When a fitter moves our valve actuator by hand, the motor must be out of the train. The first gear does this: a button pushes it 4.3 mm down along its axis, out of the motor's pinion, and latches at 3.7 mm. It must stay in mesh with the next gear throughout.

Heights are from the underside of the gear housing, with the button up.

- **Motor pinion:** 17 teeth, module 0.5, from 26.3 to 31.3 mm, 21 mm from your axis. It turns at 4,000 rpm and gives 19 N mm in normal running, 42 at its short-time peak.
- **Next gear:** 50 teeth, module 0.8, from 17.55 to 21.55 mm, 26.4 mm away.
- **Pin:** steel, 4.9 mm across. The gear turns on it between two clips, whose facing sides lie at 18.15 and 29.45 mm, and moves down with it.

The housing is closed and greased for life. Offices lie near some plant rooms, so keep the fast mesh quiet. 3,000 a year.

The two centre distances give a 67-tooth wheel of module 0.5 and a 16-tooth pinion of module 0.8. I mould both as one piece in acetal, which runs quietly against the steel motor pinion and turns on the steel pin without a bush.

The wheel is 3 mm wide. Pressed down 4.3 mm, it lies 1.3 mm below the motor pinion, and 0.7 mm when latched.

The pinion is 8 mm long so that it stays in mesh while it slides. It also keeps the wheel 0.45 mm above the next gear when pressed; at 7 mm they would touch.

With the button up, 3.25 mm of the pinion is in mesh. The peak of 42 N mm becomes 42 × 67/17 = 166 N mm, or 26 N on a tooth. That bends it with about 34 N/mm², and normal running with 15, which acetal can carry if the load lies evenly across the tooth and the roots are rounded. At a sharp root acetal cracks first, so the roots have a radius of 0.2 mm on the pinion and 0.1 mm on the wheel.

The bore is parallel, 4.95 to 5.00 mm, so the gear turns freely on the 4.9 mm pin without much tilt. A bore tapered for the mould, from 5.26 mm at the pinion's end to 5.05 mm, would be too loose. With 0.36 mm of play at one end and 0.15 mm at the other, the gear could tilt by 0.255 mm in 11, or 1.3°. Its teeth would then bear on one edge, which is louder and stresses them more than the sums above say. The parallel bore keeps the tilt to 0.5° at most, which is 0.03 mm across the 3.25 mm in mesh instead of 0.08; a polished core draws out of 11 mm of acetal without a taper.

CAD program (CadQuery, mm):

```python
"""Release gear. The first gear: the button pushes its wheel down, out of the motor's pinion.

Heights are from the pinion's lower end. With the button up and the gear midway between its clips, that end lies 18.3 mm above the underside of the housing.
"""

import math
import cadquery as cq


def tan(degrees):
    return math.tan(math.radians(degrees))


def polar(radius, degrees):
    return radius * math.cos(math.radians(degrees)), radius * math.sin(math.radians(degrees))


MODULE = 0.8
BACKLASH = 0.1
PINION = 16
FIRST_MODULE = 0.5
FIRST_WHEEL = 67
FIRST_WHEEL_W = 3
FIRST_PINION_W = 8
PIN_D = 4.9
BORE = 4.975  # parallel, 4.95 to 5.00, on a polished core
ROOT_R = 0.2  # at the roots of the pinion's teeth
FIRST_ROOT_R = 0.1  # at the roots of the wheel's teeth


def post(d, root, tip, draft=1):
    """A drafted pin about z, d across at its tip."""
    return (
        cq.Workplane("XZ")
        .polyline([(0, tip), (d / 2, tip), (d / 2 + abs(tip - root) * tan(draft), root), (0, root)])
        .close()
        .revolve(360, (0, 0, 0), (0, 1, 0))
    )


def spur(count, width, module=MODULE, z=0, root_r=ROOT_R):
    """A 20 degree involute spur gear with a tooth on +x and rounded roots, standing on height z."""
    pitch = module * count / 2
    base, root, tip = pitch * math.cos(math.radians(20)), pitch - 1.25 * module, pitch + module

    def half(r):
        a = math.acos(min(base / r, 1))
        return math.degrees((math.pi * module - BACKLASH) / 4 / pitch + tan(20) - math.radians(20) - math.tan(a) + a)

    start = max(base, root)
    middle = (start + tip) / 2
    gear = cq.Workplane("XY", origin=(0, 0, z)).moveTo(*polar(root, -half(root)))
    for k in range(count):
        at = k * 360 / count
        if k > 0:
            gear = gear.lineTo(*polar(root, at - half(root)))
        if start > root:
            gear = gear.lineTo(*polar(start, at - half(start)))
        gear = (
            gear.threePointArc(polar(middle, at - half(middle)), polar(tip, at - half(tip)))
            .lineTo(*polar(tip, at + half(tip)))
            .threePointArc(polar(middle, at + half(middle)), polar(start, at + half(start)))
        )
        if start > root:
            gear = gear.lineTo(*polar(root, at + half(root)))
    gear = gear.close().extrude(width)
    corners = [e for e in gear.edges("|Z").vals() if math.hypot(e.Center().x, e.Center().y) < root + 0.01]
    return gear.newObject(corners).fillet(root_r)


result = (
    spur(PINION, FIRST_PINION_W)
    .union(spur(FIRST_WHEEL, FIRST_WHEEL_W, FIRST_MODULE, z=FIRST_PINION_W, root_r=FIRST_ROOT_R))
    .cut(post(BORE, 0, FIRST_PINION_W + FIRST_WHEEL_W, 0))
)
```
